- Front half of a small table robot's glossy white shell. A child may lift the 1.4 kg robot by it.
- Datum: robot's centre line and table; x sideways, y back, z up, in mm.
- Skin shared with the back half: 162 wide at z 59, 80 at z 138.5, depth 0.9 of width, floor at z 13.6. The halves meet at y 0.
- Back half: four 2.6 screws along y at x/z ±55.2/85.1 and ±43.8/118.2, joint at y −24.
- Arm panels: ovals 56 × 101 at x ±64, z 85.5, leaning in 19°; screws at ±40.9/126.5 and ±70/32.2, joint at y −5.
- Chest ring: 24.4 across at the skin, z 96.5; screws at ±13/83, joint at y −58.
- Neck collar: oval 81.2 × 73 on top.
- Chassis: two screws from below at x ±10, y −54. Wheels (35 × 9, x ±49.5, y −24), sensors and the battery box (85 wide, from y −11.5 back) pass the floor.
- 20,000 a year.

The shell must look finished straight from the tool and hold four neighbours, so it is moulded in ABS with a wall of 2.2 mm at the sides and 2.0 mm in front.

It ends at y 0, the widest line, and therefore draws straight forward. The arm openings cross this seam, so each half forms an open notch instead of a side hole. A tongue 1.5 mm long, set 1.2 mm under the skin, lines up the back half.

All screws from behind run along the same direction. Their 5.5 mm bosses, with 2.1 mm pilots, grow from the inner wall and come off the same core. They end at the three joint planes given. Their walls, 1.7 mm thick at the joint, grow with the draft to 1.9–2.2 mm at the root, about as thick as the shell's. With pilots that stopped 1 mm short of a plain wall, the largest ball that fits in the root would measure about 3 mm at the chest and 4.1–4.5 mm elsewhere, and the gloss would sink over it. So a groove about 1 mm wide and 0.5–0.6 mm deep thins the shell's wall round each root, and each pilot runs equally deep into the wall. Its core pin is ground to the wall's slope and keyed against turning. This leaves 1.5–1.6 mm of wall.

At the two chest screws the ball is now 2.1 mm; a rib 0.6 times as thick as the wall, the usual limit, would make it 2.2 mm. The other eight bosses meet the wall 46–64° off square and keep 2.7–3.1 mm, on a wall of 2.1–2.2 mm. They will still leave marks, though fainter ones. The core draws along the bosses, so nothing behind their tips can be hollowed, and the screws and joints are given. The lead engineer must choose: external gas moulding, which presses the skin against the polished cavity while it sets but needs gas seals in the tool, or a shell with these eight faint marks.

The floor can't be drawn that way. A slide from below forms its opening and the two 2.9 mm screw holes, and the floor rises forward by 0.6° so that it leaves the mould. The foot is rounded to 4.5 mm. The chest opening is 24.8 mm, which leaves 0.2 mm round the ring.

The part in CadQuery (millimetres):

```python
"""Body front."""

import math
import cadquery as cq

WALL = 2.2
DRAFT = 0.6
LIP = 1.5
LIP_IN = 1.2
BOSS, PILOT, CLEAR = 5.5, 2.1, 2.9  # for tapping screws 2.6
GROOVE, GROOVE_W = 0.6, 1  # thins the shell's wall at the bosses' roots against sink marks: depth, width
LEAD_IN = 0.3
BELL = [(73.1, 10), (76.5, 21), (80.2, 40), (81, 59), (78, 83), (70.5, 104), (64, 115), (56, 125), (48, 132.8), (40, 138.5), (31, 143)]  # half width, height
BELL_DEPTH = 0.9  # depth over width
FLOOR, FOOT_ROUND = 13.6, 4.5
NECK_OPENING, FLOOR_OPENING = 41, 65  # half widths
BODY_JOINT = -24  # y at which the back's wells meet the front's bosses
FLOOR_SCREWS = [(-10, -54), (10, -54), (-38, 44), (38, 44)]
ARM_LEAN = 19
ARM = cq.Location((64, 0, 85.5)) * cq.Location((0, 0, 0), (0, 1, 0), -ARM_LEAN) * cq.Location(cq.Plane.named("YZ"))
BORDER_A = 28
BORDER_B = 50.5
BODY_SCREWS_ON_ARM = [(2.5, -8.5), (37.5, -8.5)]  # y, z in the arm panel's frame: y up along it, z outward
LUGS = [(46.3, -8.5), (-52.3, -11.7)]
LUG_LONG = 10
BODY_SCREWS, LUG_SCREWS = ([(s * p[0], p[2]) for s in (1, -1) for p in ((ARM * cq.Location((0, y, z))).toTuple()[0] for y, z in spots)] for spots in (BODY_SCREWS_ON_ARM, LUGS))
CHEST_Z = 96.5
RING_D = 24.6
CHEST_SEAT = 56.5
RING_WALL = 1.5
CHEST_SCREWS = [(-13, -13.5), (13, -13.5)]
CHASSIS_Z = 17
CASTOR_Y = 51.5
FORK_R = 10.5
SLOPE = math.tan(math.radians(DRAFT))
CUT_Z, CUT_H = 10, CHASSIS_Z + 1 - 10  # start and height of the cuts through the floor


def turned(profile, spots):
    """Revolves a profile of (radius, depth toward the front) at each (x, z) spot."""
    one = cq.Workplane("XZ").polyline(profile).close().revolve(360, (0, 0, 0), (0, 1, 0)).val()
    return cq.Workplane("XZ").pushPoints(spots).eachpoint(lambda at: one.moved(at), True)


def bosses(spots, d, tip, root):
    """Round bosses, d across at the tip, that widen toward the root."""
    return turned([(0, tip), (d / 2, tip), (d / 2 + abs(root - tip) * SLOPE, root), (0, root)], spots)


def holes(spots, d, mouth, floor):
    """Cored holes, chamfered at the mouth and drafted."""
    wall = [(d / 2 + LEAD_IN, mouth), (d / 2, mouth + LEAD_IN), (d / 2 - (floor - mouth) * SLOPE, floor)]
    return turned([(0, mouth), *wall, (0, floor)], spots)


def outline(corners):
    """A cutter through the floor from a polygon of (x, y, corner radius)."""
    plate = cq.Workplane("XY", origin=(0, 0, CUT_Z)).polyline([c[:2] for c in corners]).close().extrude(CUT_H)
    for x, y, radius in corners:
        if radius:
            plate = plate.edges(cq.NearestToPointSelector((x, y, CUT_Z + CUT_H / 2))).fillet(radius)
    return plate


def oval(a, b, root, tip, on="XY"):
    """An elliptic plug with half axes a and b at its root, drafted toward its tip."""
    less = abs(tip - root) * SLOPE
    return (
        cq.Workplane(on)
        .workplane(offset=root)
        .ellipse(a, b)
        .workplane(offset=tip - root)
        .ellipse(a - less, b - less)
        .loft(ruled=True)
    )


def bell(inset):
    """The body, so far under its skin, its front end lifted by the draft of the floor."""
    skin = cq.Edge.makeSpline([cq.Vector(*p) for p in BELL])
    points = []
    for k in range(15):
        p, t = skin.positionAt(k / 14), skin.tangentAt(k / 14)
        points.append((p.x - t.y * inset, p.y + t.x * inset))
    section = (
        cq.Sketch()
        .spline(points)
        .segment(points[-1], (0, points[-1][1]))
        .segment((0, points[0][1]))
        .close()
        .assemble()
        .rect(200, 2 * (FLOOR + inset), mode="s")
    )
    body = (
        cq.Workplane("YZ")
        .placeSketch(section)
        .revolve(360, (0, 0, 0), (0, 1, 0))
        .faces("<Z")
        .edges()
        .fillet(FOOT_ROUND - inset)
    )
    squash = cq.Matrix([[1, 0, 0, 0], [0, BELL_DEPTH, 0, 0], [0, -BELL_DEPTH * SLOPE, 1, 0], [0, 0, 0, 1]])
    return cq.Workplane(obj=body.val().transformGeometry(squash))


def front_of(y):
    """All the space in front of y."""
    return cq.Workplane("XZ", origin=(0, y, 0)).rect(400, 400).extrude(150)


def floor_opening():
    floor = cq.Workplane("XY", origin=(0, 0, CUT_Z))
    opening = floor.ellipse(FLOOR_OPENING, FLOOR_OPENING * BELL_DEPTH).extrude(CUT_H)
    opening = opening.union(floor.center(0, CASTOR_Y).circle(FORK_R + 0.7).extrude(CUT_H))
    opening = opening.union(outline([(-48.2, -49.9, 1.5), (48.2, -49.9, 1.5), (55, -42, 0), (-55, -42, 0)]))  # front edge sensors
    for s in (1, -1):
        opening = opening.union(outline([(s * 14.3, 50, 0), (s * 25.3, 50, 0), (s * 25, 61.8, 1), (s * 14.6, 64.4, 1)]))  # rear edge sensors
    opening = opening.union(outline([(-55.2, -42.6, 3), (55.2, -42.6, 3), (56, -20, 0), (-56, -20, 0)]))  # wheels
    opening = opening.union(outline([(-61, -33.2, 1.5), (61, -33.2, 1.5), (62, -10, 0), (-62, -10, 0)]))  # axle cheeks
    opening = opening.cut(outline([(-19, -62, 0), (19, -62, 0), (15, -49.5, 3), (-15, -49.5, 3)]))  # tabs for the floor screws
    for s in (1, -1):
        opening = opening.cut(outline([(s * 33.5, 39.5, 3), (s * 60, 39.5, 0), (s * 31, 60, 0)]))
    return opening


def open_body(body):
    """Cuts the neck, the arms and the floor out of a body half."""
    body = body.cut(oval(NECK_OPENING, NECK_OPENING * BELL_DEPTH, 132, 146))
    arm = oval(BORDER_A + 0.2, BORDER_B + 0.2, -4.5, 20, on=cq.Plane(ARM))
    for turn in (0, 180):
        body = body.cut(arm.rotate((0, 0, 0), (0, 0, 1), turn))
    body = body.cut(floor_opening())
    return body.cut(cq.Workplane("XY", origin=(0, 0, CUT_Z)).pushPoints(FLOOR_SCREWS).circle(CLEAR / 2).extrude(CUT_H))


chest_screws = [(x, CHEST_Z + y) for x, y in CHEST_SCREWS]
screws = [(BODY_SCREWS, -BODY_JOINT, 60), (LUG_SCREWS, LUG_LONG / 2, 60), (chest_screws, CHEST_SEAT + RING_WALL, 75)]  # spots, joint, and a depth beyond the skin

# the grooves round the bosses, and the pilots' ends, which follow the wall's slope
roots = cq.Workplane()
for spots, mouth, beyond in screws:
    roots = roots.union(bosses(spots, BOSS + 2 * GROOVE_W, beyond, mouth))
roots = roots.intersect(bell(WALL - GROOVE))

studs = cq.Workplane()
for spots, mouth, beyond in screws:
    studs = studs.union(bosses(spots, BOSS, mouth, beyond)).cut(holes(spots, PILOT, mouth, beyond))

room = bell(WALL).union(roots).cut(studs)
tongue = bell(LIP_IN).intersect(front_of(LIP))

shell = bell(0).intersect(front_of(0))  # a seam through the arms' openings
shell = shell.union(tongue).cut(room)
shell = open_body(shell)
shell = shell.cut(cq.Workplane("XZ", origin=(0, -55, CHEST_Z)).circle((RING_D + 0.2) / 2).extrude(20))

result = shell
```
